The hand of a robot straddles its wrist with two cheeks. A large reducer carries one; this part steadies the other and houses a gear shaft on the same axis. Distances run outward along that axis from the wrist centre.

- Wrist body: a 38 mm bore from 30 to 60 mm, with a flat face at 60. In the face are four M4 threads, 12 mm deep, on a 46 mm circle, at 45° to the forearm axis.
- Hand: ball bearing 55 × 72 × 9 at 71 mm; lip seal 55 × 63 × 5 at 64.4 mm.
- Gear shaft: 12 mm, in bearings 12 × 28 × 8 at 22 and 70 mm. Its teeth push sideways with 860 N, 14 mm out.
- A mitre gear turns on the forearm axis. Its tip corners lie 17.0 mm along that axis at radius 19.1, and 22.6 mm along at radius 25.4.
- A spur gear on the gear shaft turns from 85 mm outward. Its teeth push sideways with 580 N, 90 mm out.
- Up to 1,500 N across the hand's bearing. Greased; 400 a year.

Every surface that matters here is round and shares one axis, so the part is turned from C45 and ground where bearings sit. One sleeve does both jobs: the outside is the hand's journal, the inside holds the gear shaft's bearings, with a 25 mm bore between their shoulders.

A 38 mm pilot, 30 mm long, fills the wrist body's bore. Inward of that the sleeve narrows to 33 mm. At full diameter it would pass the mitre gear's tips by only 0.4 mm; the neck leaves over 2 mm.

The 55 mm flange, from 60 to 80 mm, is the journal for seal and bearing, and tapers at both ends to lead them on. Four M4 screws on a 46 mm circle pass through it. The hand's load tips the flange with 1,500 N × 15.5 mm = 23 N m. The push on the gear shaft's inner teeth, at worst the opposite way, adds 860 N × 46 mm = 40 N m, and that on its spur gear, at worst the same way as the hand's, 580 N × 30 mm = 17 N m. Without help from the pilot, that puts about 1,060 N on the worst screw, which its preload of some 4 kN (class 8.8, 3 N m) holds. Their heads end at 84 mm, short of the spur gear.

The part in FreeCAD (millimetres):

```python
"""Trunnion."""

import math
import FreeCAD as App
import Part
from FreeCAD import Vector


def polar(r, angle):
    return r * math.cos(math.radians(angle)), r * math.sin(math.radians(angle))


def circle(r, count, first=0.0):
    return [polar(r, first + 360 * k / count) for k in range(count)]


CLEAR = {4: 4.5}
PLAY = 0.04
SLIP, TIGHT = PLAY / 2, 0.005  # on the radius; TIGHT is a bearing seat's interference (k5, N6)
LEAD_IN = 0.5
BEARINGS = {"6001": (12, 28, 8)}
WRIST_CHEEK = 60
SMALL_BEARINGS = (22, 70)
SMALL_SEAT = BEARINGS["6001"][1] / 2 - TIGHT
SMALL_SHOULDER = 12.5
FRONT_SEAT, REAR_SEAT = [(z, z + BEARINGS["6001"][2]) for z in SMALL_BEARINGS]
CARTRIDGE_PILOT, CARTRIDGE_R, CARTRIDGE_END, CARTRIDGE_NECK, CARTRIDGE_BOLTS = 19, 27.5, 80, 16.5, circle(23, 4, 45)
TRUNNION_FLANGE = (WRIST_CHEEK, CARTRIDGE_END)
TRUNNION_CONE = (1.8, 3.2)  # the cone spreads the cheek seal's lip: width, length


def cartridge_profile(flange):
    """The flange carries the cheek's seal and bearing, and has a lead-in at both ends."""
    (z0, z1), pilot, (front, shoulder), (wide, long) = flange, CARTRIDGE_PILOT - SLIP, FRONT_SEAT, TRUNNION_CONE
    r = CARTRIDGE_R + TIGHT
    rim = [(r - wide, z0), (r, z0 + long), (r, z1 - 1.2), (r - 0.6, z1)]
    return [(SMALL_SEAT + 0.3, front), (CARTRIDGE_NECK, front), (CARTRIDGE_NECK, shoulder),
            (CARTRIDGE_PILOT - LEAD_IN, shoulder), (pilot, shoulder + LEAD_IN), (pilot, z0), *rim,
            (SMALL_SEAT + 0.3, CARTRIDGE_END), (SMALL_SEAT, CARTRIDGE_END - 0.3), (SMALL_SEAT, REAR_SEAT[0]),
            (SMALL_SHOULDER, REAR_SEAT[0]), (SMALL_SHOULDER, shoulder), (SMALL_SEAT, shoulder),
            (SMALL_SEAT, front + 0.3)]


def turned(profile):
    """A (radius, z) profile revolved about z."""
    points = [Vector(r, 0, z) for r, z in profile]
    face = Part.Face(Part.makePolygon(points + points[:1]))
    return face.revolve(Vector(0, 0, 0), Vector(0, 0, 1), 360)


def cartridge_holes(flange):
    z0, z1 = flange
    return [Part.makeCylinder(CLEAR[4] / 2, z1 - z0 + 2, Vector(x, y, z0 - 1)) for x, y in CARTRIDGE_BOLTS]


part = turned(cartridge_profile(TRUNNION_FLANGE))
result = part.cut(cartridge_holes(TRUNNION_FLANGE))
Part.show(result)
```
